- Caps the raising column of a tripod and is the seat for its head. 20,000 a year.
- Below: the column, 24 mm across, with a flat end. A 3/8-16 UNC stud stands on its axis, 18.5 mm above that end. A loose rack in the column's side must be kept from coming out at the top.
- Above: a head with a flat base 59 mm across, on the same stud. The stud must reach 9 to 10 mm into it. Users change heads, and the disc must stay on when they do.
- At the bottom of its travel the column rests through this disc on a flat hub top, about 56 mm across.
- The head tips it with 6.5 N m and presses with about 50 N.
- Outdoor use.

The stud leaves 9 mm for the disc if 9.5 mm is to enter the head, so the disc is 9 mm thick. I tap it 3/8-16 right through. It then screws down onto the column's end like a nut, apart from the head. Whether it stays there when a tight head comes off is to be tested.

The head's joint is helped by width. At 47 mm across, 6.5 N m rocks it about an edge 23.5 mm out and puts 277 N in the stud above the disc. Below it the joint is only as wide as the column, and the stud sees 540 N. The underside is a 33 mm neck, 3.5 mm high, which covers the column's end with the rack and lands on the hub.

It is die-cast in A380 and powder coated. A ring 2.5 mm deep is cored out of the top, so the metal is more even and the head bears on a middle land and on the outer rim.

The model, in FreeCAD:

```python
"""Column disc."""

import FreeCAD as App
import Part
from FreeCAD import Vector

UNC_3_8 = 9.525  # head stud, 3/8-16 UNC (ISO 1222)
DISC_D = 47
DISC_NECK_D = 33
DISC_T = 9
DISC_NECK = 3.5

profile = [(3.4, 0), (DISC_NECK_D / 2 - 0.3, 0), (DISC_NECK_D / 2, DISC_NECK), (DISC_D / 2 - 0.8, DISC_NECK), (DISC_D / 2 - 0.2, DISC_NECK + 0.6),
           (DISC_D / 2, DISC_T), (18, DISC_T), (17.8, DISC_T - 2.5), (9.2, DISC_T - 2.5), (9, DISC_T), (3.7, DISC_T)]
points = [Vector(x, 0, z) for x, z in profile]
disc = Part.Face(Part.makePolygon(points + points[:1])).revolve(Vector(0, 0, 0), Vector(0, 0, 1), 360)

# threads stand at their major diameter
disc = disc.cut(Part.makeCylinder(UNC_3_8 / 2, DISC_T + 2, Vector(0, 0, -1)))

result = disc
Part.show(result)
```
